A shock absorber's top eye has to hang clear of the plastic tower that carries it, and rock by some degrees as the suspension works. Design the piece between them. One truck has eight; we need 40,000 a year.

From the tower's face, which is a round boss of 7.2 mm, the middle of the eye is 10 mm out. The eye is nylon, 5.1 mm wide, with a 4.7 mm bore. A 2.9 mm thread-forming screw, 19 long with a 5.5 mm head, passes through everything into the tower and should get at least 6 mm of grip.

The worst push on the eye is 40 N, square to the screw. Salt, slush and grit reach the joint.

The push acts 10 mm from the tower, so the piece wants to tip: 40 x 10 = 400 N mm. On a foot 7 mm wide the screw must hold 400 / 3.5 = 114 N to keep it seated; on one as narrow as the eye's bore it would need about 170 N. So the piece has a 7 mm hexagon as its foot and a 4.5 mm spigot for the eye.

The hexagon is 7.35 mm long and ends just short of the eye. The whole piece is 12.65 mm, which gives the eye 0.2 mm of side play when the screw is tight. The screw's head retains the eye, and 6.35 mm of thread stays in the tower. On the spigot the nylon sees 40 / (4.5 x 5.1) = 1.7 MPa.

At 40,000 a year this is nut-maker's work: cold headed in soft steel, pierced to 3 mm, with no bar turned to chips. Bright plating protects it and gives the eye a smooth surface.

CAD program (build123d, mm):

```python
"""Shock standoff."""

from math import cos, radians, sin, sqrt
from build123d import *

SHOCK_X = 19
EAR_HALF = 9
SHOCK_EYE, STANDOFF_HEX, STANDOFF_SPIGOT = 5, 7, 4.5
STANDOFF_SHOULDER = SHOCK_X - SHOCK_EYE / 2 - 0.15 - EAR_HALF
STANDOFF_LENGTH = STANDOFF_SHOULDER + SHOCK_EYE + 0.3


def polar(r, angle, centre=(0, 0)):
    return centre[0] + r * cos(radians(angle)), centre[1] + r * sin(radians(angle))


def outline(points, r=0, plane=Plane.XY):
    with BuildSketch(plane) as sketch:
        Polygon(*[p[:2] for p in points], align=None)
        for p in points:
            if radius := p[2] if len(p) > 2 else r:
                fillet(sketch.vertices().sort_by_distance((*p[:2], 0))[0], radius)
    return sketch.sketch


def rod(start, end, d, mode=Mode.ADD):
    way = Vector(end) - Vector(start)
    add(Solid.make_cylinder(d / 2, way.length, Plane(start, z_dir=way)), mode=mode)


def hexagon(across, turn=0):
    return outline([polar(across / sqrt(3), turn + 60 * k) for k in range(6)])


with BuildPart() as standoff:
    extrude(hexagon(STANDOFF_HEX), STANDOFF_SHOULDER)
    rod((0, 0, 0), (0, 0, STANDOFF_LENGTH), STANDOFF_SPIGOT)
    Hole(1.5)

result = standoff.part
```
